On top of the robot's lamp tower sits a round cap that houses four person sensors. Please design its side wall, for 200 robots a year.

Heights are from the wall's lower edge. The tower's top plate lies inside at 0 to 3 mm and is 302.6 mm across; the wall must slip over it. For service, a ring with a 314 mm bore is lifted over the whole cap. A flat lid closes the top, with its underside at 100. The sensors sit in aluminium cups, welded in from the inside, at front, rear and both sides, with their axes at 53. A cup is 52 mm across where it passes the wall and has a 56 mm rim that stops on the inside. Five aluminium lugs are welded inside near the foot, and are screwed to the top plate from below.

Expect a 100 N knock about 25 mm up. Mass counts, as this is the highest point.

Between the plate inside and the ring outside there are only 5.7 mm a side, to be shared by wall and play. I roll a band of 2 mm sheet to an outer radius of 154 mm: 0.7 mm of play over the plate, and 3 mm for the ring to pass.

The sheet is 5052 aluminium, which rolls and welds well and suits the cups and lugs. The wall weighs about 0.5 kg; in steel it would be three times that, at the top of the tower.

The four openings are 52.8 mm, which gives a cup 0.4 mm all round but still stops its 56 mm rim. They are laser cut in the flat blank, 53.4 mm long round the wall and 52.8 mm high, as rolling narrows them at the inner face; a round 52.8 mm cut would leave a cup only 0.1 mm at each side. The seam lies midway between two sensors, in full sheet.

Under the knock, the lid holds the wall round from above, and the screwed lugs hold it at the foot; between them the top plate backs it after 0.7 mm. The lower edge is broken by 0.3 mm for the hands.

CAD program (CadQuery, mm):

```python
"""Cap wall."""

import cadquery as cq

HEIGHT = 1375
SKIN_EDGE = 0.3
CAP_R = 154
CAP_H = 102
CAP_T = 2
CAP_Z = HEIGHT - CAP_H
SENSOR_BEARINGS, SENSOR_Z = (0, 90, 180, 270), 1326
CUP_D = 52
CUP_PLAY = 0.8

wall = (
    cq.Workplane("XY")
    .circle(CAP_R)
    .circle(CAP_R - CAP_T)
    .extrude(CAP_H - CAP_T)
    .faces("<Z")
    .edges()
    .chamfer(SKIN_EDGE)
    .rotate((0, 0, 0), (0, 0, 1), 45)  # the seam lies between two sensors
)

drill = (
    cq.Workplane("XZ", origin=(0, -CAP_R, SENSOR_Z - CAP_Z))
    .circle((CUP_D + CUP_PLAY) / 2)
    .extrude(3 * CAP_T, both=True)
)
for bearing in SENSOR_BEARINGS:
    wall = wall.cut(drill.rotate((0, 0, 0), (0, 0, 1), bearing))

result = wall
```
